A clear acrylic arm, 60 mm wide and 25 mm thick, holds the club of a putting machine and must be joined to the 16 mm shaft that turns it. The shaft's axis runs through the middle of the arm's thickness. Its nose is 33 mm long with a 5 × 5 × 28 mm key, and the arm's end, with its corners rounded to 8 mm, begins about 1 mm beyond its tip. The arm has two holes for M6 bolts, 14 mm from its end and 15 mm each side of the middle, and two shallow dimples in one edge, 12 and 32 mm from the end. Acrylic cracks at sharp or uneven contact. The worst load is 150 N on the club, 430 mm from the arm's end; the turning torque reaches 20 N m and reverses. It sits in the player's view. 50 a year.

Acrylic wants broad support, so the arm lies in a channel 42 mm long, between two 4 mm cheeks and on an 8 mm floor. The channel is 0.2 mm wider than the arm; epoxy fills that gap and spreads the pressure. Screws through one cheek enter the dimples and hold the arm still while it sets.

The arm bends over the channel's front edge, 26 mm ahead of the M6 bolts. At 150 N the two bolts pull about 2.3 kN together, and the section at the bolts, where a hole weakens the acrylic, is spared the bending. Floor and cheeks together see about 35 MPa.

At 150 N the acrylic presses on that edge with about 2.4 kN, and a sharp edge could crack it. So the inner front edges of floor and cheeks are rounded to 2 mm. This takes 2 mm off the bolts' lever; a sharp edge would spare them only about 0.2 kN.

The hub behind is 32 mm wide and slit on top. Two M5 screws clamp it on the shaft, so the reversing torque finds no play, and the key backs them up.

It is milled from 7075, whose threads stand repeated clamping, mostly from above; bore, keyway and slit follow.

The part in FreeCAD (millimetres):

```python
"""Clevis. Keyed and clamped on the holder shaft. The arm is bedded in epoxy between its cheeks, and bends over its front edge, far from the bolts.

The x axis is the shaft's axis, and z is up. The arm's end lies at x = -279.1, and the arm runs from there toward -x."""

import FreeCAD as App
import Part
from FreeCAD import Vector

BACK = Vector(1, 0, 0)
NEAR = Vector(0, -1, 0)
FAR = Vector(0, 1, 0)
UP = Vector(0, 0, 1)
CLEAR = {3: 3.4, 4: 4.5, 5: 5.5, 6: 6.6, 8: 9, 10: 11}
KEY_HIGH, KEY_SUNK = {5: 5, 8: 7}, {5: 3, 8: 4}  # DIN 6885 keys, by their width
LEAD_IN = 0.5

HOLDER_NOSE = 16
HOLDER_KEY = (5, 28)
FORK_SLIT = 2
CLEVIS_U, CLEVIS_HUB, CLEVIS_TOP, CLEVIS_FLOOR, CLEVIS_END, CLEVIS_CORNER = (-321, -245), (34, 16), 18, 8, 8, 5.5
CHEEK_THICK = 4
CHEEK_TOP = 10
MOUTH_ROUND = 2  # the acrylic bends over the channel's front edge, and would crack on a sharp one
BED = 0.1
CLEVIS_SCREWS, ARM_U = [(-250.5, 12.5), (-260.5, 12.5)], CLEVIS_U[1] - CLEVIS_HUB[0]  # put in from the far side
ARM_WIDE = 60
ARM_THICK = 25
ARM_ROOT_BOLTS = [(14, -15), (14, 15)]
CHEEK_SCREW_X = (12, 32)
CLEVIS_HALF = ARM_WIDE / 2 + BED + CHEEK_THICK


def block(x, y, z):
    return Part.makeBox(abs(x[1] - x[0]), abs(y[1] - y[0]), abs(z[1] - z[0]), Vector(min(x), min(y), min(z)))


def both(half):
    return (-half, half)


def drill(spots, out, d, deep):
    """Holes that go in from the spots, on a face that looks along out."""
    return [Part.makeCylinder(d / 2, deep, Vector(*spot), -out) for spot in spots]


def cone(spots, out, mouth, hole):
    """A 90 degree countersink or lead-in."""
    return [Part.makeCone(mouth / 2, hole / 2, (mouth - hole) / 2, Vector(*spot), -out) for spot in spots]


def seat(spots, out, d, deep):
    return drill(spots, out, d, deep) + cone(spots, out, d + 2 * LEAD_IN, d)


def rounded(shape, x, r):
    """The shape with its upright edges at x rounded."""
    return shape.makeFillet(r, [e for e in shape.Edges if abs(e.CenterOfMass.x - x) < 0.01 and e.BoundBox.ZLength > 1])


def keyway_top(d, key):
    return d / 2 + KEY_HIGH[key[0]] - KEY_SUNK[key[0]] + 0.3


(front, back), hub, end, under = CLEVIS_U, CLEVIS_HUB[1], ARM_U + CLEVIS_END, -ARM_THICK / 2
edge = [(back, hub), (end, hub), (end, CLEVIS_HALF), (front, CLEVIS_HALF)]
outline = edge + [(u, -v) for u, v in edge[::-1]]
plan = Part.Face(Part.makePolygon([Vector(u, v, under - CLEVIS_FLOOR) for u, v in outline + outline[:1]]))
clevis = rounded(plan.extrude(Vector(0, 0, CLEVIS_TOP - under + CLEVIS_FLOOR)), end, CLEVIS_CORNER)

channel = block((front - 10, ARM_U), both(ARM_WIDE / 2 + BED), (under, under + ARM_THICK))
clevis = clevis.cut(block((front, ARM_U), both(CLEVIS_HALF), (CHEEK_TOP, CLEVIS_TOP)))
clevis = clevis.cut(rounded(channel, ARM_U, CLEVIS_CORNER)).removeSplitter()

# the inner front edges of floor and cheeks
mouth = [
    e for e in clevis.Edges
    if abs(e.CenterOfMass.x - front) < 0.01 and abs(e.CenterOfMass.y) < ARM_WIDE / 2 + 1 and e.CenterOfMass.z > under - 1
]
clevis = clevis.makeFillet(MOUTH_ROUND, mouth)

cutters = drill([(ARM_U - BED - x, v, under) for x, v in ARM_ROOT_BOLTS], UP, 6, CLEVIS_FLOOR)
cutters += seat([(back, 0, 0)], BACK, HOLDER_NOSE, CLEVIS_HUB[0])
cutters.append(block((ARM_U, back), (-keyway_top(HOLDER_NOSE, HOLDER_KEY), 0), both(HOLDER_KEY[0] / 2)))
cutters.append(block((ARM_U, back), both(FORK_SLIT / 2), (0, CLEVIS_TOP)))
cutters += drill([(u, hub, w) for u, w in CLEVIS_SCREWS], FAR, CLEAR[5], hub)
cutters += drill([(u, -hub, w) for u, w in CLEVIS_SCREWS], NEAR, 5, hub)
cutters += drill([(ARM_U - BED - x, -CLEVIS_HALF, 0) for x in CHEEK_SCREW_X], NEAR, 5, CHEEK_THICK)
for cutter in cutters:
    clevis = clevis.cut(cutter)

result = clevis.removeSplitter()
Part.show(result)
```
